To set the turn axis's zero, a technician drops a 3 mm gauge pin through a block on the turning drum into a fixed block below. Design the upper block. The motor is off during this, so the pin sees hand force only, but the hole must keep its size over years of use.

Zero height is 0.5 mm above the fixed block's top. The drum is 190 mm in diameter. Its wall has two M3 threads, 12 mm either side of a radial centre line and 10 mm above zero. The pin's axis is vertical, 100 mm out along that centre line and 3 mm to one side. The fixed hole lies on a 100 mm radius. Its block is held down by two M3 screws in 3.4 mm holes, so it can be shifted before they are tightened.

The pin must not fall out while the zero is stored. The free space ends 85 mm above zero. Yearly need: 150.

A gauge hole that sees a pin again and again should not wear, so the block is 303 stainless, milled and reamed. Aluminium would bruise at the mouth.

The back is hollowed to the drum's 95 mm radius, so the block seats without rocking. It is 33 mm wide and 16 mm high. Two counterbored M3 holes meet the drum's threads, with the heads sunk 3 mm.

The 3 mm hole runs the full 16 mm, which guides the pin upright. A 7 mm wide rib stands out to 104 mm round it. An M3 thread in the rib's face breaks into the hole, so a short screw can lock the pin.

The hole's true radius is √(100² + 3²) = 100.045 mm, against 100 mm below. Two 3 mm holes 0.045 mm out of line pass a pin of 2.955 mm at most, so the fixed block must be set to the 3 mm gauge pin when it is fitted. Its screw holes let it shift (3.4 − 3)/2 = 0.2 mm each way, which covers the 0.045 mm. With its screws just nipped, the pin lines up the two holes. The upper block then covers the screws, so the pin is drawn and the drum turned aside before they are tightened. Afterwards the pin must still drop in; if it doesn't, the fixed block is set again.

The part in CadQuery (millimetres):

```python
"""Drum index. The turning half of the origin gauge: a pin through its reamed rib drops into the fixed block below, and the rib's screw locks it."""

import cadquery as cq

RING_SCREW_R = 100
DRUM_D = 190
INDEX_H = 16
INDEX_SCREWS = 12
INDEX_RIB = (104, 3)
INDEX_PIN_D = 3
THREADS = {2: (0.4, 2.4, 4.3), 3: (0.5, 3.4, 6.2), 4: (0.7, 4.5, 7.5), 5: (0.8, 5.5, 9.5), 6: (1.0, 6.6, 11), 8: (1.25, 9, 15)}

(front, y), z = INDEX_RIB, INDEX_H / 2 + 2
pitch, clearance_d, head_d = THREADS[3]

part = (
    cq.Workplane("XY")
    .polyline([(90, -16.5), (101, -16.5), (101, y - 3.5), (front, y - 3.5), (front, y + 3.5), (101, y + 3.5), (101, 16.5), (90, 16.5)])
    .close()
    .extrude(INDEX_H)
)
rib_root = cq.selectors.BoxSelector((100.5, y - 4, 0), (101.5, y + 4, INDEX_H))
part = part.edges(rib_root).fillet(2.1)
part = part.edges("|Z and >X").fillet(0.3)
part = part.cut(cq.Workplane("XY").circle(DRUM_D / 2).extrude(INDEX_H))

part = (
    part.copyWorkplane(cq.Workplane("YZ", origin=(101, 0, 0)))
    .pushPoints([(s * INDEX_SCREWS, z) for s in (-1, 1)])
    .cboreHole(clearance_d, head_d, 3, depth=12)
)
part = part.cut(cq.Workplane("XY").center(RING_SCREW_R, y).circle(INDEX_PIN_D / 2).extrude(INDEX_H))

# A blind thread; its core hole goes three pitches deeper.
screw = cq.Workplane("YZ", origin=(front, y, z))
part = part.copyWorkplane(screw).hole(3, 5)
part = part.copyWorkplane(screw).hole(3 - pitch, 5 + 3 * pitch)

result = part
```
